At the top of an outdoor fuse cutout, 100 A must pass from a line connector to a flat contact leaf, without crossing the galvanised hood, 2.04 mm thick, that lies on the leaf. Measured from the frame bolt and the leaf's top face, the hood has a 25 mm hole round this M10 bolt, whose nut and 18.1 mm lock washer tighten from above, and a screw head 10.5 mm across, 22 mm ahead, that stands up to 5.2 mm high. The connector faces rearward on a horizontal M10 carriage bolt, 38.9 mm up, with a 10.1 mm square neck and a head 5.6 mm high; its flat base reaches 15 mm above that bolt and 22 mm below, and the conductor pulls it rearward with 200 N. Plan for 100,000 a year.

An angle of chromium copper strip, 32 × 3.42 mm, joins the two bolts in one piece. It is stamped, bent and tinned. At its narrowest between them, beside a spare 4.5 mm hole, it carries 100 / 94 = 1.1 A/mm². The conductor's pull gives 200 × 34.7 / 62.4 = 111 MPa at the bend, far below this copper's yield of about 400.

- **Dimple:** pressed 2.5 mm down, with a 20 mm face. It passes through the hood and bears on the leaf, so the nut's whole force goes into the copper joint. The foot stays about 0.5 mm above the hood. The lock washer sits in the hollow.
- **Toe:** a half-round notch of 11 mm fits round the screw head and stops the terminal turning.
- **Upright:** its front face stands 20.5 mm behind the frame bolt. Past the connector bolt's head, 14.9 mm remain to the axis for a socket on the nut.
- **Square hole:** 10.6 mm, it holds the connector bolt while its nut is tightened.

The part in build123d (millimetres):

```python
"""Upper terminal. Its dimple passes through the hood and takes the bolt's whole force to the contact leaf. The hood screw's head keys its toe.
The origin is on the frame bolt's axis at the foot's underside, 2.5 mm above the leaf's top face; x points forward."""

from build123d import *

BOLT_X, BOLT_HOLE = 60, 11  # M10
SQUARE_HOLE = 10.6
SCREW_X = 22
HOOD_Z = 354
HOOD_T = 1.9
BRACKET_T = 4.76
TERMINAL_T, TERMINAL_W, TERMINAL_R, UPPER_X, LOWER_X = 3.42, 32, 3.5, 39.5, 41
UPPER_STUD_Z = 391
SPARE_HOLE = 4.5
SPARE_BELOW = 14
DIMPLE_D = 20
DIMPLE_H = 2.5
TOE_NOTCH = 11
CORNER = 3
UPPER_UPRIGHT, LOWER_UPRIGHT = (x - BOLT_X - TERMINAL_T / 2 for x in (UPPER_X, LOWER_X))
UPPER_FOOT_Z = HOOD_Z - HOOD_T + DIMPLE_H
UPPER_PATH = [(21, TERMINAL_T / 2), (UPPER_UPRIGHT, TERMINAL_T / 2), (UPPER_UPRIGHT, 51.5)]
ALONG_X = (0, 90, 0)


def outline(corners):
    """A face through corners (x, y, radius)."""
    with BuildSketch() as face:
        with BuildLine():
            FilletPolyline([c[:2] for c in corners], radius=[c[2] for c in corners], close=True)
        make_face()
    return face.sketch


def bent(path, t, width, radius, corner):
    """A strip along a middle line, with rounded corners at its ends."""
    with BuildPart() as strip:
        with BuildSketch(Plane.XZ):
            with BuildLine():
                FilletPolyline(path, radius=radius + t / 2)
            trace(line_width=t)
        extrude(amount=width / 2, both=True)
        if corner:
            ends = [(x, y, z) for x, z in (path[0], path[-1]) for y in (-width / 2, width / 2)]
            fillet([strip.edges().sort_by_distance(end)[0] for end in ends], corner)
    return strip.part


def embossed(sheet, place, d, h, t):
    """The sheet with a round boss of 45 degree walls, raised from the face at place."""
    with BuildPart() as boss:
        with BuildSketch(Plane.XZ):
            add(outline([(0, 0, 0), (d / 2 + h, 0, 0), (d / 2, h, 0), (0, h, 0)]))
        revolve(axis=Axis.Z)
    with BuildPart() as formed:
        add(sheet)
        add(place * boss.part)
        add(place * Pos(0, 0, -t) * boss.part, mode=Mode.SUBTRACT)
    return formed.part


def square_punch(size=SQUARE_HOLE):
    """The hole for a carriage bolt's neck."""
    with BuildPart() as punch:
        with BuildSketch():
            RectangleRounded(size, size, 1)
        extrude(amount=BRACKET_T + 1, both=True)
    return punch.part


def terminal(path, radius, stud_z):
    with BuildPart() as strap:
        add(bent(path, TERMINAL_T, TERMINAL_W, radius, CORNER))
        with Locations(Pos(path[1][0], 0, stud_z) * Rot(ALONG_X)):
            add(square_punch(), mode=Mode.SUBTRACT)
            with Locations((SPARE_BELOW, 0)):
                Hole(SPARE_HOLE / 2, TERMINAL_T)
    return strap.part


with BuildPart() as strap:
    add(embossed(terminal(UPPER_PATH, TERMINAL_R, UPPER_STUD_Z - UPPER_FOOT_Z), Rot(180, 0, 0), DIMPLE_D, DIMPLE_H, TERMINAL_T))
    Hole(BOLT_HOLE / 2)
    with Locations((SCREW_X, 0, 0)):
        Hole(TOE_NOTCH / 2)

result = strap.part
```
